- Job: the lengthwise member at each side of a small indoor robot's frame. It joins the cross members above to a motor bracket below.
- Datum: outer face of the front rail, y = 0. All screws are M3, 5 mm in from the frame's outer side.
- Cross members lie on top, with screws at y = 7.5, 68, 130, 265, 275 and 360.
- The motor bracket hangs below, with screws at y = 20 and 84. Its top is 10 mm under the cross members.
- The end rails' downward legs leave y = 1.5 to 378.5 free, but for a sensor screw that comes through the rear leg in line with the rail. Its tip is at y = 375, and its nut, 2.4 mm thick, goes on from inside the frame.
- Sensor and switch leads must run along it, protected.
- Worst load: a palm on the stop button puts 25 N on each rail at y = 397.5, with the castor's cross member at y = 265 to 275 as the support.
- Dry indoor use. Two a year, one for each side.

The 10 mm between cross members and bracket sets the height, so I take stock 10 × 10 channel with 1.5 mm walls in 6063-T6, sawn and drilled. A closed tube would hide both nuts and wires. The channel opens inward and holds the leads.

A spanner has no room in a 7 mm slot, so the holes are 4.2 mm, for self-clinching nuts. All eight positions go through both flanges. Turned over, the same piece then serves the other side, and one drilling jig is enough.

The palm load bends the rail most at the castor's cross member: 25 N × 122 mm over 72 mm³, with both flanges drilled, is about 43 MPa. The alloy yields near 170 MPa.

The rail starts against the front rail's leg at y = 1.5 and ends at 370, clear of the rear one. That leaves 5 mm before the sensor screw's tip, enough to bring its nut in.

The part in OpenSCAD (millimetres):

```openscad
/* Side rail. Drilled through both flanges, so that one piece serves left and right. Its slot has no room for a spanner: it takes self-clinching nuts.
X here is the brief's y, from the same datum. The channel's back, at z = 0, is the frame's outer side. */

$fn = 96;

CLINCH_HOLE = 4.2;  // for self-clinching nuts, M3
WALL = 1.5;
SIDE_RAIL = 10;
SIDE_RAIL_END = 370;
SIDE_SCREW_IN = 5;
FRONT_SCREW_Y = 7.5;
REAR_SCREW_Y = 360;
FRONT_BEARER_SCREW_Y = 68;
REAR_BEARER_SCREW_Y = 130;
CASTOR_BEARER_Y = 270;
CASTOR_BEARER_SCREWS = 10;
CASTOR_BEARER_SCREWS_Y = [for (s = [-1, 1]) CASTOR_BEARER_Y + s * CASTOR_BEARER_SCREWS / 2];
AXLE_Y = 52;
BRACKET_SCREWS = 64;
SIDES = [1, -1];
eps = 0.01;

// A channel across X: its back on the axis, flanges along Z.
module channel(w, h, length) {
    rotate([90, 0, 90])
        linear_extrude(length)
            difference() {
                translate([-w / 2, 0]) square([w, h]);
                translate([-w / 2 + WALL, WALL]) square([w - 2 * WALL, h]);
            }
}

// Holes at [x, z], drilled along Y through both flanges.
module drill(spots, d, depth) {
    for (p = spots)
        translate([p[0], 0, p[1]])
            rotate([90, 0, 0])
                cylinder(d = d, h = depth + 2 * eps, center = true);
}

BRACKET_SCREWS_Y = [for (s = SIDES) AXLE_Y + s * BRACKET_SCREWS / 2];
SIDE_RAIL_HOLES = [
    for (y = concat([FRONT_SCREW_Y], BRACKET_SCREWS_Y, [FRONT_BEARER_SCREW_Y, REAR_BEARER_SCREW_Y],
                    CASTOR_BEARER_SCREWS_Y, [REAR_SCREW_Y]))
        [y, SIDE_SCREW_IN]
];

difference() {
    translate([WALL, 0, 0]) channel(SIDE_RAIL, SIDE_RAIL, SIDE_RAIL_END - WALL);
    drill(SIDE_RAIL_HOLES, CLINCH_HOLE, SIDE_RAIL);
}
```
